- Closes a pressurised reagent bottle and brings air in and liquid out.
- Datum: centre of a window, 24 x 15 mm, in the underside of a 3 mm sheet bracket; the closure hangs below it.
- M3 screws, 17.5 mm either side along the window's length, run from the bracket into a threaded neck ring underneath.
- A flat rubber gasket, 29.4 mm outside and 18 mm inside, seals between this part and the bottle's rim.
- Air: an M5 fitting with a 4 mm stud, 8 mm across flats.
- Liquid: a 1/4-28 flat-bottom nut, 8.4 mm across, whose ferrule seals 10.5 mm below the port's mouth. Its 1.6 mm tube continues into the bottle.
- Pressure 1 bar, relief at 1.3 bar.
- Near-neutral aqueous reagents.
- Yearly need: 160.

Wetted by reagent and cut with a fine thread, the part suits acetal: it resists near-neutral aqueous liquids and machines cleanly. At 160 a year I mill it in two set-ups; a mould with threaded cores would cost more than it saves.

The body is a disc 48 mm across and 7 mm thick, flat below for the gasket. At 1.3 bar the gasket's full area pushes with 0.13 x 679 = 88 N, shared by two M3 screws.

The liquid port needs 10.5 mm of depth, more than the disc has. A boss of 23 x 14 mm rises 5 mm through the bracket's window, with 0.5 mm of play all round, and leaves a 1.5 mm floor under the ferrule. A 1.7 mm hole passes the tube.

The ports stand 11 mm apart, so the tube nut and the air fitting's hexagon clear each other. The air port takes a metal M5 insert, since its short stud would wear a plastic thread, and a 2.5 mm hole leads on into the bottle.

The part in build123d (millimetres):

```python
"""Cap body."""

from build123d import *

CAP_T = 7
CAP_BOLT_X = 17.5
PORT_X = 5.5
NECK_D = 28
NECK_CORE = 25.4  # closure for an SPI 28-415 neck: 6 threads an inch, T 27.13 to 27.64 over the thread, E 24.74 to 25.25 under it
G18 = 9.73
UNF14 = 6.35
CORE = {2: 1.6, 3: 2.5, 4: 3.3, 5: 4.2, 6: 5, 8: 6.8, G18: 8.8, UNF14: 5.5, NECK_D: NECK_CORE}
CLEAR = {3: 3.4, 4: 4.5, 5: 5.5, 6: 6.6}
INSERT_D = 6
INSERT_L = 8
HIGH = (Align.CENTER, Align.CENTER, Align.MAX)
UP = (0, 0, 1)
SIDES = (-1, 1)


def facing(point, way):
    """A place on a face whose outward normal is way."""
    return Plane(point, z_dir=way).location


def on(points, z, way=UP):
    return [facing((x, y, z), way) for x, y in points]


def drill(places, d, depth):
    with Locations(*places):
        Cylinder(d / 2, depth, align=HIGH, mode=Mode.SUBTRACT)


def block(x, y, z, radius=0, mode=Mode.ADD):
    """A block between the given bounds, its upright edges rounded."""
    w, d = abs(x[1] - x[0]), abs(y[1] - y[0])
    with BuildSketch(Plane.XY.offset(min(z))) as outline:
        with Locations((sum(x) / 2, sum(y) / 2)):
            RectangleRounded(w, d, radius) if radius else Rectangle(w, d)
    extrude(outline.sketch, abs(z[1] - z[0]), mode=mode)


def span(half, at=0):
    return at - half, at + half


def rod(d, z0, z1, mode=Mode.ADD):
    with Locations((0, 0, (z0 + z1) / 2)):
        Cylinder(d / 2, abs(z1 - z0), mode=mode)


CAP_BOLTS = [(s * CAP_BOLT_X, 0) for s in SIDES]
BOSS_H, PORT_THREAD, PORT_FLOOR = 5, 8, 10.5

with BuildPart() as cap:
    rod(48, -CAP_T, 0)
    block(span(11.5), span(7), (0, BOSS_H), 2)
    drill(on(CAP_BOLTS, 0), CLEAR[3], CAP_T)
    air, liquid = on([(PORT_X, 0)], BOSS_H), on([(-PORT_X, 0)], BOSS_H)
    drill(air, INSERT_D, INSERT_L)
    drill(air, 2.5, BOSS_H + CAP_T)
    drill(liquid, UNF14, PORT_THREAD)  # 1/4-28 flat-bottom port: the ferrule seals on its floor
    drill(liquid, CORE[UNF14], PORT_FLOOR)
    drill(liquid, 1.7, BOSS_H + CAP_T)

result = cap.part
```
